To calm an unbalanced rotor, a motor on rubber buffers needs at least 500 g of dead weight round it, in a room 72 mm wide (x), 100 mm long (y) and 17 mm high. The motor, 36 mm across, stands upright through the middle. Four case posts, 10 mm thick and slightly wider at the foot, stand at (±30, ±46) mm from its axis; they must stay clear in use but stop the weight after 1.2 mm of sway. Three buffers hold it from below with M4 studs 10 mm long, at radius 27 mm and 60, 180 and 300 degrees. A motor bracket is screwed on above at the same three places, with M4 screws that reach 4.5 mm in. An earth wire needs an M4 screw as well. We build 20,000 machines a year.

Steel packs the weight into little height and takes threads directly. The shape is a flat profile with holes, so I cut it from plate by laser: no pattern, and no faces to machine.

The block is 68 x 88 x 15.88 mm. With a 38 mm hole for the motor and its notches it has about 4,660 mm² of face: 4,660 x 15.88 x 0.00785 = 581 g.

One through thread serves a buffer from below and a bracket screw from above. Together they take 10 + 4.5 = 14.5 mm, so they don't meet. These holes and the earth hole at (-3, 31) are drilled and tapped, as they are only a quarter of the thickness wide. At least 5 mm of steel stays round the buffer holes.

Notches of radius 6.4 mm round the posts leave at least 1.2 mm of sway, and the posts then act as stops. Corners are rounded 1 mm, and the block is zinc plated.

The model, in CadQuery:

```python
"""Ballast. ."""

from math import cos, radians, sin
import cadquery as cq

SIDES = (1, -1)
CASE_SCREWS = [(30 * i, 46 * j) for i in SIDES for j in SIDES]
POST_D = 10
MOTOR_D = 36
MOUNT_R = 27
ARMS = (60, 180, 300)
SWAY = 1.2
MOUNTS = [(MOUNT_R * cos(radians(a)), MOUNT_R * sin(radians(a))) for a in ARMS]
STUD_D = 4
BALLAST_X, BALLAST_Y, BALLAST_T, BALLAST_HOLE, BALLAST_NOTCH = 34, 44, 15.88, MOTOR_D + 2, POST_D / 2 + SWAY + 0.2
EARTH = (-3, 31)


ballast = (
    cq.Workplane("XY")
    .rect(2 * BALLAST_X, 2 * BALLAST_Y)
    .extrude(BALLAST_T)
    .pushPoints(CASE_SCREWS)
    .circle(BALLAST_NOTCH)
    .cutBlind(BALLAST_T)
    .edges("|Z")
    .fillet(1)
)
for places, d in (([(0, 0)], BALLAST_HOLE), (MOUNTS + [EARTH], STUD_D)):
    ballast = ballast.pushPoints(places).circle(d / 2).cutBlind(BALLAST_T)

result = ballast
```
